- Carries a drone's rotor motor at the end of its arm tube.
- Datum: tube axis, directly below the motor; x outward, z up. With the drone level, the arm slopes 1° down toward its tip.
- Tube: 36 mm outside, ends at x = −55, with a 5.2 mm hole in its top at x = −92.
- A lower clamp half closes on the tube from below: four M4 at x = −74 and −110, y = ±26, with 2 mm between the halves.
- Motor: stands at z = 23 on four M4 on a 50 mm circle, with a 28 mm bore for centring; a bearing sits in this from z = 28, and the shaft's end reaches down to z = 25. Its bell, 110 mm across, turns above z = 33.
- Three motor leads, 7 mm apart, come down at x = 44 with their MR60 plug; water mustn't follow them.
- A plastic pod closes the underside at z = 20.5, with a screw at x = 66. Its rim has a radius of 60 mm round the motor and is 64 mm wide inboard, where it ends at x = −62; the mount closes the upper half of that end.
- Lift 120 N, torque 5 N m. 20,000 a year.

The motor hangs outboard of the tube's end, so the mount is a short cantilever: a flat deck on the upper half of a clamp. One A380 die casting gives both, at 20,000 a year.

The saddle is 62 mm long and 3 mm thick. A 5 mm peg enters the tube's hole, so the motor can't be fitted twisted. The deck is 2.5 mm thick, with two ribs below that are deepest at the tube and taper toward the tip, as the moment does. At their root, 120 N × 57 mm = 6.8 N m gives about 11 MPa.

A raised ring centres the motor in its bore. The leads come through a slot large enough for their plug, with a raised lip round it to hold a rubber seal. A guard ring stands round the deck's edge, 2 mm below the bell. Four notches in it, 5 mm wide at the top and down to the deck, let water run off outside the pod. The arm slopes 1° down outward, so two on the inboard side alone would be at the high side: water would stand about 2 mm deep at the tip before it reached them, and cover the 1.5 mm lip round the leads. So two more are 25° to either side of the tip, where the deck's edge stands 2 mm outside the pod. The tip lies only 5.5 mm beyond them, and 5.5 mm × tan 1° leaves about 0.1 mm of water there. The inboard pair drains the deck when the drone tilts and lifts the tip.

CAD program (CadQuery, mm):

```python
"""Motor mount."""

import math
import cadquery as cq

BOTH = (-1, 1)
CLEARANCE = {3: 3.4, 4: 4.5, 5: 5.5}


def polar(radius, degrees):
    return radius * math.cos(math.radians(degrees)), radius * math.sin(math.radians(degrees))


def four(x, y, centre=(0, 0)):
    return [(centre[0] + i * x, centre[1] + j * y) for i in BOTH for j in BOTH]


TUBE_D = 36
TUBE_WALL = 2
TUBE_END = -55
DECK_Z, DECK, DECK_R, GUARD_TOP = 20.5, 2.5, 62, 31
DECK_TOP = DECK_Z + DECK
GATE_PAD = 62.5  # flats on deck and pod where their gates are cut off
SADDLE_END, SADDLE_WALL, CLAMP_GAP, CLAMP_FLANGE, PEG_X = -120, 3, 1, 5, -92
CLAMP_SCREWS, CLAMP_WIDTH, BULKHEAD = four(18, 26, (PEG_X, 0)), 63, (-63.5, -62.5)
MOTOR_SCREWS = [polar(25, 45 + 90 * k) for k in range(4)]
LEAD_X = 44
LEAD_SLOT = (11, 26, 5)
LEAD_SEAL = 4
ESC_END = -168
POD_HALF = 32
POD_TIP = (66, 0)
BEARING_Z = (28, 44)


def oblong(width, height, radius, at, start, end, draft):
    """A block from start to end in z, with rounded corners. It narrows toward the end by the draft."""
    outline = cq.Sketch().rect(width, height)
    if radius:
        outline = outline.vertices().fillet(radius)
    return cq.Workplane("XY", origin=(*at, start)).placeSketch(outline).extrude(end - start, taper=draft)


def turned(profile):
    """The solid that (radius, z) points sweep about z."""
    return cq.Workplane("XZ").polyline(profile).close().revolve(360, (0, 0, 0), (0, 1, 0))


def drill(places, d, start, depth):
    return cq.Workplane("XY", origin=(0, 0, start - 0.5)).pushPoints(places).circle(d / 2).extrude(depth + 1)


def deck():
    return (
        cq.Workplane("XY", origin=(0, 0, DECK_Z))
        .circle(DECK_R)
        .extrude(DECK, taper=2)
        .union(oblong(DECK_R + 0.5, 2 * POD_HALF + 2, 2, (-DECK_R / 2 - 0.25, 0), DECK_Z, DECK_TOP, 2))
        .union(oblong(20, 11, 5, (POD_TIP[0] - 5, 0), DECK_Z, DECK_TOP, 2))
        .union(oblong(28, 2 * GATE_PAD, 1, (0, 0), DECK_Z, DECK_TOP, 2))
    )


def motor_mount_casting():
    """The motor's deck with its guard ring, on the upper half of the tube clamp."""
    mount = (
        cq.Workplane("YZ", origin=(SADDLE_END - 2, 0, 0))
        .circle(TUBE_D / 2 + SADDLE_WALL)
        .extrude(-58 - (SADDLE_END - 2))
        .intersect(oblong(-58 - SADDLE_END, 60, 0, ((SADDLE_END - 58) / 2, 0), CLAMP_GAP, 30, 1.5))
        .union(oblong(50, CLAMP_WIDTH, 5, (PEG_X, 0), CLAMP_GAP, CLAMP_GAP + CLAMP_FLANGE, 2))
        .union(deck())
    )

    guard = turned([(DECK_R - 3.2, DECK_TOP), (DECK_R - 0.3, DECK_TOP), (DECK_R - 1, GUARD_TOP), (DECK_R - 2.8, GUARD_TOP)])
    mount = mount.union(guard.faces(">Z").edges().fillet(0.6))
    # pilot in the motor's base
    mount = mount.union(turned([(11, DECK_TOP), (13.9, DECK_TOP), (13.7, BEARING_Z[0] - 0.3), (11.4, BEARING_Z[0] - 0.3)]))

    # the deck drains outside the pod; level, its tip is the low side
    drain = oblong(8, 5, 0, (DECK_R - 2, 0), GUARD_TOP, DECK_TOP, 3)
    for turn in (0, 180):
        for k in BOTH:
            mount = mount.cut(drain.rotate((0, 0, 0), (0, 0, 1), turn + k * 25))

    bulkhead = (
        cq.Workplane("XY", origin=(BULKHEAD[0] + 3, 0, CLAMP_GAP))
        .rect(6, 56)
        .workplane(offset=DECK_Z - CLAMP_GAP)
        .center(BULKHEAD[1] - BULKHEAD[0], 0)
        .rect(6, 57)
        .loft()
    )
    mount = mount.union(bulkhead)

    below_ribs = cq.Workplane("XZ").polyline([(-50, 0), (50, 0), (50, DECK_Z - 1)]).close().extrude(40, both=True)
    for k in BOTH:
        rib = oblong(104, 3.4, 0, (-7, k * 24), DECK_Z, CLAMP_GAP + 1, 1.5)
        mount = mount.union(rib.cut(below_ribs))

    tube_room = cq.Workplane("YZ", origin=(ESC_END - 5, 0, 0)).circle(TUBE_D / 2).extrude(TUBE_END + 1 - (ESC_END - 5))
    mount = mount.cut(tube_room)

    # peg that clocks the mount on the tube
    peg = cq.Workplane("XY", origin=(PEG_X, 0, TUBE_D / 2 + 1)).circle(5 / 2).extrude(-(TUBE_WALL + 1), taper=3)
    mount = mount.union(peg)

    return (
        mount
        .union(oblong(LEAD_SLOT[0] + 5, LEAD_SLOT[1] + 5, 7.5, (LEAD_X, 0), DECK_TOP, DECK_Z + LEAD_SEAL, 4))
        .cut(oblong(*LEAD_SLOT, (LEAD_X, 0), DECK_Z + LEAD_SEAL, DECK_Z, 3))
    )


result = (
    motor_mount_casting()
    .cut(drill(MOTOR_SCREWS, CLEARANCE[4], DECK_Z, DECK))
    .cut(drill([POD_TIP], CLEARANCE[3], DECK_Z, DECK))
    .cut(drill(CLAMP_SCREWS, CLEARANCE[4], CLAMP_GAP, CLAMP_FLANGE))
)
```
